A welding wire feeder's metal deck must stay insulated from the robot arm even if the feeder's own insulation fails. Four of these stand between deck and arm. Heights are from the arm's bracket.

- Deck: underside at 7 mm, 5 mm thick, with 10 mm holes.
- An M6 screw passes through into the bracket and is at the arm's potential. It must not touch the deck.
- On the deck lies an insulating washer, 10 mm bore, 18 mm outside, 4 mm thick, with a steel washer on top.
- The screw's clamping force must pass through the deck.
- The joint must not creep loose under vibration.
- Welding dust, up to 45 °C. Four per robot, 6,000 a year.

Phenolic laminate insulates and, unlike a soft plastic, keeps its thickness under a tightened screw. It is turned from rod in one piece: a foot and a sleeve.

The foot is 18 mm across and 7 mm high and carries the deck on its shoulder. The sleeve, 9.8 mm outside and 6.6 mm inside, lines the deck's 10 mm hole, so 1.6 mm of laminate separates screw and deck.

A sleeve that ended level with the deck would leave a bare edge for dust to bridge. This one runs on to 15 mm, 3 mm into the insulating washer. It still stops 1 mm below the steel washer, so the clamping force goes through washer, deck and foot and never rests on the thin sleeve.

CAD program (CadQuery, mm):

```python
"""Insulating spacer."""

import cadquery as cq

SPACER_HIGH = 7
DECK_THICK = 5
SLEEVE_TOP = SPACER_HIGH + DECK_THICK + 3  # the spacer's sleeve passes the deck and ends inside the laminate washer
BORE = 6.6
FLANGE = 18
SLEEVE = 9.8

chamfer = 0.3

piece = (
    cq.Workplane("XY")
    .circle(FLANGE / 2)
    .extrude(SPACER_HIGH)
    .faces(">Z")
    .edges()
    .chamfer(chamfer)
    .faces(">Z")
    .workplane(origin=(0, 0, 0))
    .circle(SLEEVE / 2)
    .extrude(SLEEVE_TOP - SPACER_HIGH)
    .faces(">Z")
    .workplane(origin=(0, 0, 0))
    .hole(BORE)
    .faces("<Z or >Z")
    .edges()
    .chamfer(chamfer)
)

result = piece
```
